- This strip closes a 3.4 mm slot along the top of an air cylinder's bore, from inside. Pressure reaches 8 bar, 12 in test.
- Barrel: the strip lies in a seat 7.1 mm wide, cut as deep as the strip is thick. Piston seals slide across it. Two magnet strips above must hold it up when the air is vented.
- Moving table: wedges bend the strip down into a wave, 4 mm deep at the table's middle. The curve reverses 26 mm from there and is level again at 42 mm, both ways. This wave travels with the table, so the strip must spring back every time.
- The yoke's channel for it is 7.8 mm wide.
- End covers: clamps press it flat; there is room for 424.2 mm end to end.
- Show it with the table 99 mm from mid-length, towards the front.
- 3,000 a year, in greased contact with unoiled air.

Two loads set the thickness: air pressing the band across the slot, and the wave under the table. I take 0.15 mm.

Across the 3.4 mm slot at 12 bar, the moment is 1.2 x 3.4² / 8 = 1.73 N·mm per mm, so the stress is 6 x 1.73 / 0.15² = about 460 MPa. Hard-rolled 430 yields at about 650. A 0.1 mm band would see about 1,040 MPa and stay bent into the slot.

The wave's tightest radius is about 85 mm. The bending stress there is 200,000 x 0.15 / (2 x 85) = about 180 MPa, so the band springs straight again.

Stainless 430 is magnetic, which the magnet strips need. The band is 7 mm wide, so 1.8 mm bears on each side of the slot. It is slit from strip and cut straight; the wave is only its flexed shape in place. In place it spans 423.8 mm, just inside the clamps' heads.

The part in FreeCAD (millimetres):

```python
"""Seal band. The air presses it onto its seat; in a vented chamber the magnet strips hold it there, with over ten times its weight."""

import math

import FreeCAD as App
import Part
from FreeCAD import Vector

STROKE = 280  # the cylinder's nominal stroke
LENGTH = STROKE + 148
TABLE_Y = -99
SIDES = (-1, 1)
CLAMP_SUNK = 0.7
CLAMP_T = 1.2
BORE_H = 14
BORE_Z = 14.5
BORE_TOP = BORE_Z + BORE_H / 2
SEAL_W, SEAL_T = 7, 0.15
SEAL_Z = BORE_TOP + SEAL_T
SEAL_WAVE = (-4, 26, 42)
BAND_L = LENGTH - 2 * (CLAMP_SUNK + CLAMP_T + 0.2)  # span in place; trimmed after fitting, 0.2 short of each clamp's head


def point(y, z):
    """A point of the side view, on the band's left edge."""
    return Vector(-SEAL_W / 2, y, z)


def band_line(z, wave, depth):
    """The band's face that rests at z, from end to end, with its wave under the table, set down by depth into the band."""
    height, turn, foot = wave
    slope = 2 * math.atan(-height / foot)  # where the arcs meet
    radius = (foot - turn) / math.sin(slope)
    middle_y = turn + depth * math.sin(slope)
    middle_z = z + height * (foot - turn) / foot - depth * math.cos(slope)
    arc_y = foot - (radius - depth) * math.sin(slope / 2)
    arc_z = z - radius + (radius - depth) * math.cos(slope / 2)

    edges = [
        Part.Arc(
            point(TABLE_Y - middle_y, middle_z),
            point(TABLE_Y, z + height - depth),
            point(TABLE_Y + middle_y, middle_z),
        ).toShape()
    ]
    for s in SIDES:
        foot_point = point(TABLE_Y + s * foot, z - depth)
        edges.append(
            Part.Arc(
                point(TABLE_Y + s * middle_y, middle_z),
                point(TABLE_Y + s * arc_y, arc_z),
                foot_point,
            ).toShape()
        )
        edges.append(Part.LineSegment(foot_point, point(s * BAND_L / 2, z - depth)).toShape())
    return edges


outline = band_line(SEAL_Z, SEAL_WAVE, 0) + band_line(SEAL_Z, SEAL_WAVE, SEAL_T)
for s in SIDES:
    outline.append(
        Part.LineSegment(point(s * BAND_L / 2, SEAL_Z), point(s * BAND_L / 2, SEAL_Z - SEAL_T)).toShape()
    )
profile = Part.Face(Part.Wire(Part.sortEdges(outline)[0]))
band = profile.extrude(Vector(SEAL_W, 0, 0))

result = band
Part.show(result)
```
